- Job: closes the left end of a two-tube router beam, joins it to an end plate and takes the pull of the carriage's belt.
- Datum: the upper tube's axis; positions are (forward, down) in mm. Both tubes are 30 mm; the lower one is at (15, 120).
- End plate: flat, with M5 threads at (−24, 56), (12, 64) and (−30, 96).
- Belt: an M5 screw along the beam at (47.5, 78.5) draws a sliding belt holder, which must not turn. The holder carries the screw's lock nut; its flat side lies 13 mm behind the screw, begins 6 mm from the brace and reaches 5.4 mm above the screw. Pull up to 81 N.
- The carriage passes over this piece. Its bearings run on the upper tube's top and the lower tube's underside. Free for the brace: 20 mm round each tube's axis, forward to 27 at 29 down, to 41.5 from 59 to 99 down, and to 55 between 69 and 93 down.
- Also attached: two flat struts by M5 screws 52 mm apart, one on the front face, centred 72 down, and one on the underside at 123 down, centred 58 behind the datum; a cable tray on a level shelf at 74 down, held by a 3.5 mm tapping screw from behind at 86 down; a bundle of leads.
- The end carries about 61 N of weight.
- 1,000 a year, indoors.

The bearings need bare tube, so each seat wraps only a little over half of it: the upper one is open above, the lower one below. A 1.6 mm slit and one M5 screw close each seat on its tube. Between them stands a triangle 20 mm thick with two windows.

The belt's screw lies 22.6 mm ahead of the front face, on a lug 15 mm high and 20 mm deep. It sees 81 x 22.6 / (15 x 20² / 6) = 1.8 MPa if solid. The lug ends 54 mm forward, inside the carriage's recess. A finger 14 mm long beside it keeps the belt holder from turning. It is only 3.7 mm thick, since it stands between the front strut and the holder, and it bends across the layers. A new M5 lock nut may drag with 1.6 N m, which presses on the finger with 1600 / 5.4 = 296 N, 6 mm from its root: 296 x 6 / (15 x 3.7² / 6) = 52 MPa, and PLA bears only about 30 MPa between layers. The finger can't take that alone, so hold the belt holder with pliers whenever the screw is turned.

The rear is one hollow sweep that ends in the tray's shelf, with a tunnel for the leads' cable tie.

It is a PLA filament print, laid flat. The outline then lies in every layer, the lug bends along the layers, and the nut traps open upward. The six traps measure 7.1 mm along their screws, since an M5 lock nut to ISO 7040 may be 6.8 mm high: a trap of 6.5 mm would be 0.3 mm too short for it.

CAD program (build123d, mm):

```python
"""Left end brace.

y runs forward and z up. The upper tube's axis, the brief's datum, lies at y = 0, z = 194, so "down" is 194 - z.
x = 0 is the middle of the brace's thickness; +x points along the beam, away from the end plate, and is up on the printer.
"""

import math
from collections import namedtuple
from build123d import *

X, Y, Z = Vector(1, 0, 0), Vector(0, 1, 0), Vector(0, 0, 1)
CUT = Mode.SUBTRACT
CLEAR = {2: 2.4, 3: 3.4, 5: 5.5, 8: 8.4}  # clearance holes
SINK = {2: 5, 5: 10.5, 8: 20.6}  # counterbores, with room for the driver or socket
NUT = {2: (4, 1.6, 1.6), 5: (8, 4.7, 6.8), 8: (13, 6.8, 9.2)}  # ISO 4032 for M2, else ISO 7040: across flats, hexagon's height, whole height (for M5 the most allowed)
NUT_PLAY = 0.3
LEAD_IN = 0.6
PILOT = {2.9: 2.3, 3.5: 2.8}  # for thread-forming screws
PULLEY_HUB = 6
PULLEY_FACE = 11
PULLEY_AT = 8  # hub from the motor's face
BELT_DROP = PULLEY_AT + PULLEY_HUB + 1 + PULLEY_FACE / 2  # middle of the belt from the motor's face
IDLER_D = 12
IDLER_OFFSET = 14
BELT_OFFSET = IDLER_OFFSET + IDLER_D / 2  # belt's back from the pulley's axis
TIE_W, TIE_T, TIE_DEPTH, TIE_CORNER = 2.5, 1, 3, 1.4  # a cable tie, and how deep it passes under a surface
CONDUIT = 13
TIES = {"Harness tie": (CONDUIT, CONDUIT), "Cord tie": (10.6, 6.4), "Lead tie": (7.4, 5.6)}  # width and height of the bundle
TUBE_D = 30
BEAM_HALF = 704
UPPER, LOWER = (0, 194), (15, 74)  # y and z of the tubes
BEAM_LEAN = math.atan2(LOWER[0] - UPPER[0], UPPER[1] - LOWER[1])
END_BRACE_T = 20
FINGER = 3
END_BRACE_X = BEAM_HALF - END_BRACE_T / 2
BRACE_FOOT, SHELF_Z = 71, 120
BRACE_BACK = [(-17, 190), (-13, 166), (-36, 138), (-54, SHELF_Z), (-82, SHELF_Z), (-97, 82), (-97, 77), (-93, BRACE_FOOT)]
BRACE_WINDOWS = [[(5, 101), (2, 141), (-9, 143), (-39, 113), (-20, 104)], [(-42, 90), (-44, 101), (-54, 111), (-71, 111), (-78, 90)]]
END_NECK, END_BEVEL, END_TIE_AT = (-13, 172), 2.5, {"Left": 0.8, "Right": 0.72}
END_SWEEP = {"Left": [END_NECK, (-34, 137), (-64, SHELF_Z)], "Right": [END_NECK, (-38, 140), (-74, 127)]}
END_KNEE, KNEE_R = {"Left": BRACE_BACK[4], "Right": (-91, 129)}, 7
FINGER_TOP, FINGER_ANGLE = 200, 185  # where the upper seat ends in front and behind, short of the bearings
SLIT, UPPER_SLIT_Y, LOWER_SLIT_Z = 1.6, 2, 82
UPPER_CLAMP, LOWER_CLAMP = (-7, 168), (-8, 75.5)  # seats of the clamp screws
END_BOLTS = [(-24, 138), (12, 130), (-30, 98)]  # end brace to end plate
STRUT_T = 4
STRUT_HOLES = 52
FRONT_STRUT_Z, BOTTOM_STRUT_Y = 122, -58
HOOK_REAR = -94
HOOK_SCREW_Z = 108
NOSE_Z, HOLDER_GUIDE = (108, 123), (14, 3.7)  # belt lugs of the end braces
X_MOTOR, X_MOTOR_Z = (58, 60), 136
X_BELT_Y, X_BELT_Z = X_MOTOR[1] - BELT_OFFSET, X_MOTOR_Z - BELT_DROP
HOLDER_X = (-6.5, 13)
HOLDER_OFFSET = 7.5
HOLDER_WALL = 4
X_HOLDER_X = -678


def seat(point, way=Z, across=None):
    """A place at point, with its z along way and its x along across."""
    return Location(Plane(Vector(point), x_dir=across, z_dir=way))


def way_of(place, local=Z):
    return (place * Location(local)).position - place.position


def block(x, y, z, mode=Mode.ADD, at=Location()):
    """A box between two values of x, y and z."""
    with Locations(at * Location((sum(x) / 2, sum(y) / 2, sum(z) / 2))):
        Box(abs(x[1] - x[0]), abs(y[1] - y[0]), abs(z[1] - z[0]), mode=mode)


def rod(at, d, start, end, mode=Mode.ADD):
    """A cylinder along the z of a place."""
    with Locations(at * Location((0, 0, (start + end) / 2))):
        Cylinder(d / 2, abs(end - start), mode=mode)


def hole(at, d, start, end, up=None):
    """A hole; one that lies flat on the printer, whose upward way is up, gets a roof of 45 degrees."""
    if up is None or abs(up.dot(way_of(at))) > 0.01:
        return rod(at, d, start, end, CUT)
    r, ridge = d / 2, 0.55 * d
    with BuildSketch(Plane(at.position, x_dir=up, z_dir=way_of(at)).offset(start)) as outline:
        with BuildLine():
            arc = CenterArc((0, 0), r, 45, 270)
            Polyline(arc @ 1, (ridge, ridge - r * math.sqrt(2)), (ridge, r * math.sqrt(2) - ridge), arc @ 0)
        make_face()
    extrude(outline.sketch, amount=end - start, dir=way_of(at), mode=CUT)


def lead_in(at, d):
    """A chamfer at the mouth of a bore that runs along the z of a place."""
    with Locations(at):
        Cone(d / 2 + LEAD_IN, d / 2, LEAD_IN, align=(Align.CENTER, Align.CENTER, Align.MIN), mode=CUT)


def bore(at, d, start, end):
    hole(at, d, start, end)
    lead_in(at * Location((0, 0, start)), d)
    lead_in(at * seat((0, 0, end), -Z), d)


def prism(plane, points, start, end, mode=Mode.ADD):
    """A polygon, extruded between two heights over its plane."""
    with BuildSketch(plane.offset(start)) as outline:
        Polygon(*points, align=None)
    extrude(outline.sketch, amount=end - start, dir=plane.z_dir, mode=mode)


def polar(r, degrees, centre=(0, 0)):
    return centre[0] + r * math.cos(math.radians(degrees)), centre[1] + r * math.sin(math.radians(degrees))


def hexagon(flats):
    return [polar(flats / math.sqrt(3), 60 * k) for k in range(6)]


Bolt = namedtuple("Bolt", "at d length grip")  # at: under the head; grip: from there to the nut


def bolt_hole(bolt, sunk=0, pocket=0, trap=0, up=None):
    """Clearance hole; a counterbore; a hexagon pocket behind the nut, or a trap that it slides into along x."""
    at, flats, tall = bolt.at, NUT[bolt.d][0] + NUT_PLAY, NUT[bolt.d][2] + NUT_PLAY
    hole(at, CLEAR[bolt.d], 0, -bolt.length - 1, up)
    if sunk:
        hole(at, SINK[bolt.d], 0, sunk, up)
    if pocket:
        prism(Plane(at), hexagon(flats), -bolt.grip - pocket, -bolt.grip, CUT)
    if trap:
        block((-flats / math.sqrt(3), trap), (-flats / 2, flats / 2), (-bolt.grip - tall, -bolt.grip), CUT, at)


def tie_band(name, thick):
    """The loop of a cable tie: x along a surface, y out of it, z along the cables."""
    wide, high = TIES[name]
    with BuildSketch() as band:
        with Locations((0, (high - TIE_DEPTH) / 2)):
            RectangleRounded(wide + 2 * thick, high + TIE_DEPTH + 2 * thick, TIE_CORNER + thick)
            RectangleRounded(wide, high + TIE_DEPTH, TIE_CORNER, mode=CUT)
    return band.sketch


def tie_tunnel(name, at):
    extrude(tie_band(name, TIE_T + 1).moved(at), amount=(TIE_W + 1) / 2, both=True, dir=way_of(at), mode=CUT)


def front_y(z):
    """The braces' front face, which touches both tubes."""
    return LOWER[0] - (z - LOWER[1]) * math.tan(BEAM_LEAN) + TUBE_D / 2 / math.cos(BEAM_LEAN)


FRONT_WAY = Vector(0, math.cos(BEAM_LEAN), math.sin(BEAM_LEAN))
STRUT_SEATS = [seat((0, front_y(FRONT_STRUT_Z), FRONT_STRUT_Z), FRONT_WAY, X), seat((0, BOTTOM_STRUT_Y, BRACE_FOOT), -Z, X)]
STRUT_BOLTS = [Bolt(at * Location((0, k * STRUT_HOLES / 2, STRUT_T)), 5, 20, STRUT_T + 5) for at in STRUT_SEATS for k in (-1, 1)]
TUBE_CLAMPS = [Bolt(seat((0, *UPPER_CLAMP), -Y, X), 5, 25, 15), Bolt(seat((0, *LOWER_CLAMP), -Z, X), 5, 20, 11.5)]
HOOK_SCREW = seat((0, HOOK_REAR, HOOK_SCREW_Z), -Y)
X_DRAW = Bolt(seat((-BEAM_HALF, X_BELT_Y + HOLDER_OFFSET, X_BELT_Z), -X, Z), 5, 40, X_HOLDER_X + HOLDER_WALL + BEAM_HALF)
END_ARCS = {side: Edge.make_three_point_arc(*[(0, y, z) for y, z in sweep]) for side, sweep in END_SWEEP.items()}
BRACE_TIES = {side: seat(arc @ END_TIE_AT[side], X, -(arc % END_TIE_AT[side])) for side, arc in END_ARCS.items()}
BRACE_FRONT = [(front_y(BRACE_FOOT), BRACE_FOOT), (front_y(UPPER[1]), UPPER[1])]


def brace_frame(blank, thickness):
    """The triangle that holds both tubes, with two slit seats and the nut traps of the struts."""
    half, ring = thickness / 2, TUBE_D / 2 + FINGER
    with BuildPart() as part:
        add(blank)
        mouth = [UPPER, (UPPER[0], FINGER_TOP), (2 * ring, FINGER_TOP), polar(3 * ring, 100, UPPER), polar(2 * ring, FINGER_ANGLE, UPPER)]
        prism(Plane.YZ, mouth, -half, half, CUT)
        block((-half, half), (LOWER[0] - 2 * ring, LOWER[0] + 2 * ring), (0, BRACE_FOOT), CUT)
        with BuildSketch(Plane.YZ) as windows:
            for window in BRACE_WINDOWS:
                Polygon(*window, align=None)
            fillet(windows.vertices(), 3)
        extrude(amount=half, both=True, mode=CUT)
        for centre in (UPPER, LOWER):
            bore(seat((0, *centre), X), TUBE_D, -half, half)
        block((-half, half), (UPPER_SLIT_Y - SLIT, UPPER_SLIT_Y), (BRACE_WINDOWS[0][1][1] - 4, UPPER[1]), CUT)
        block((-half, half), (LOWER_CLAMP[0] - 18, LOWER[0]), (LOWER_SLIT_Z - SLIT / 2, LOWER_SLIT_Z + SLIT / 2), CUT)
        for bolt in TUBE_CLAMPS:
            bolt_hole(bolt, sunk=12, trap=half, up=X)
        for bolt in STRUT_BOLTS:
            bolt_hole(bolt, trap=half, up=X)
    return part.part


def end_blank(side):
    """An end brace before its holes: a swept back, bevelled on both sides."""
    sweep, knee = END_SWEEP[side], END_KNEE[side]
    with BuildPart() as part:
        with BuildSketch(Plane.YZ) as outline:
            with BuildLine():
                ThreePointArc(*sweep)
                Polyline(sweep[-1], knee, *BRACE_BACK[5:], *BRACE_FRONT, BRACE_BACK[0], END_NECK)
            make_face()
            if side == "Right":
                fillet(outline.vertices().sort_by_distance(knee)[0], KNEE_R)
        extrude(amount=END_BRACE_T / 2, both=True)
        chamfer([edge for edge in part.faces().filter_by(Axis.X).edges() if edge.center().Y < END_NECK[0] and edge.center().Z > BRACE_BACK[6][1]], END_BEVEL)
        for centre in (UPPER, LOWER):
            rod(seat((0, *centre), X), TUBE_D + 2 * FINGER, -END_BRACE_T / 2, END_BRACE_T / 2)
    return part.part


def end_brace(side):
    with BuildPart() as part:
        add(brace_frame(end_blank(side), END_BRACE_T))
        for y, z in END_BOLTS:
            hole(seat((0, y, z), X), CLEAR[5], -END_BRACE_T, END_BRACE_T)
        tie_tunnel("Lead tie", BRACE_TIES[side])
    return part.part


half, guide = END_BRACE_T / 2, X_BELT_Y + HOLDER_OFFSET - HOLDER_X[1] - 0.3
with BuildPart() as part:
    add(end_brace("Left"))
    hole(HOOK_SCREW, PILOT[3.5], 0, -20)
    block((half, half + HOLDER_GUIDE[0]), (guide - HOLDER_GUIDE[1], guide), NOSE_Z)  # keeps the belt holder from turning, but not against a new lock nut's drag: hold it with pliers while the screw is turned
    block((-half, half), (front_y(NOSE_Z[1]) - 2, X_BELT_Y + HOLDER_OFFSET - HOLDER_X[0]), NOSE_Z)  # takes the belt's draw screw
    bolt_hole(X_DRAW._replace(at=Location((END_BRACE_X, 0, 0)) * X_DRAW.at))

result = part.part
```
